- Holds a laptop's lid shut; a thumb pressing its upper end frees it.
- Datum: the pivot pin's axis, lid shut; "out" is away from the machine.
- Pin: 2 mm, 20 mm long, fixed in a lug 8 mm wide. The lug's front flat, 2.2 mm out, is the rest stop; another flat stops the swing at 11 degrees.
- Two springs, 3.4 mm across, at x ±12.5 and 3.4 mm above the pin, push out with 4.7 N each. They end 3.0 mm out.
- Keeper on the base: a plate edge 1.9 mm out, from 10.2 to 11.2 mm below the pin.
- Room: a slot 46.4 mm wide, down to 16.7 mm below the pin.
- Pull on the keeper: 33 N when jerked upside down, 17 N at rest.
- Thumb force at most 25 N.
- Rain, gloves, 60,000 a year.

A plate 45.4 mm wide and 3 mm thick hangs on the pin, from 7 mm above it to 16 mm below. Zinc die casting forms the barb, two knuckles and the spring seats at once. The pin hole is drilled to 2.2 mm, and chrome plating takes the weather and the thumb.

The barb is 33 mm wide and reaches 1.4 mm under the keeper. At 11 degrees it moves 11.4 x sin 11° = 2.2 mm and is clear. Its lower face is a ramp, so closing the lid swings it aside. The keeper bears on it about 1.2 mm outside the pin, so a pull on the lid turns the barb inward, not off.

With the thumb 5 mm above the pin, the springs ask 2 x 4.7 x 3.4 / 5 = 6.4 N. The pull at rest, with friction of 0.2 at the barb, brings that to about 18 N.

CAD program (CadQuery, mm):

```python
"""Latch, drawn in the lid's frame: y runs out from the lid's hinge axis, and z points down when the lid is shut.
The pin's axis, the brief's datum, lies at y = 234.5, z = 1."""

import cadquery as cq

PLAY = 0.2
FACE = 6
LATCH_WIDE = 45.4
LATCH_IN = 236.7
LATCH_T = 3
LATCH_END = 17
PIVOT = (234.5, 1)
PIVOT_R = 2.2
BARB_WIDE, BARB_Z, BARB_TIP, LATCH_PIN = 33, 12.4, 235, (2, 20)
SPRING_X = 12.5
SPRING_Z = -2.4
SPRING_OUT = 3.4
SPRING_SEAT = 0.8


def latch_casting():
    out = LATCH_IN + LATCH_T
    plate = (
        cq.Workplane("XZ", origin=(0, LATCH_IN, 0))
        .center(0, (LATCH_END - FACE) / 2)
        .rect(LATCH_WIDE, LATCH_END + FACE)
        .extrude(-LATCH_T)
        .edges("|Y")
        .fillet(1.5)
    )
    recess = (
        cq.Workplane("XZ", origin=(0, out, 0))
        .center(0, (2 + LATCH_END + 2) / 2)
        .rect(LATCH_WIDE - 2 * 2.2, LATCH_END)
        .extrude(1.3)
        .edges("|Y")
        .fillet(1)
    )
    barb = (
        cq.Workplane("YZ")
        .polyline([(LATCH_IN, BARB_Z), (BARB_TIP, BARB_Z), (BARB_TIP, BARB_Z + 0.6), (LATCH_IN, LATCH_END)])
        .close()
        .extrude(BARB_WIDE / 2, both=True)
    )
    y, z = PIVOT
    knuckle = (
        cq.Workplane("YZ", origin=(4.2, 0, 0))
        .moveTo(LATCH_IN + 1, z - PIVOT_R)
        .lineTo(y, z - PIVOT_R)
        .threePointArc((y - PIVOT_R, z), (y, z + PIVOT_R))
        .lineTo(LATCH_IN + 1, z + PIVOT_R)
        .close()
        .extrude(LATCH_PIN[1] / 2 - 4.2)
    )
    spring_seats = (
        cq.Workplane("XZ", origin=(0, LATCH_IN, 0))
        .pushPoints([(-SPRING_X, SPRING_Z), (SPRING_X, SPRING_Z)])
        .circle((SPRING_OUT + 0.5) / 2)
        .extrude(-SPRING_SEAT)
    )
    return (
        plate.cut(recess)
        .union(barb)
        .union(knuckle)
        .union(knuckle.mirror("YZ"))
        .cut(spring_seats)
    )


casting = latch_casting()
pin_hole = (
    cq.Workplane("YZ")
    .center(*PIVOT)
    .circle((LATCH_PIN[0] + PLAY) / 2)
    .extrude(LATCH_PIN[1] / 2 + 1, both=True)
)

result = casting.cut(pin_hole)
```
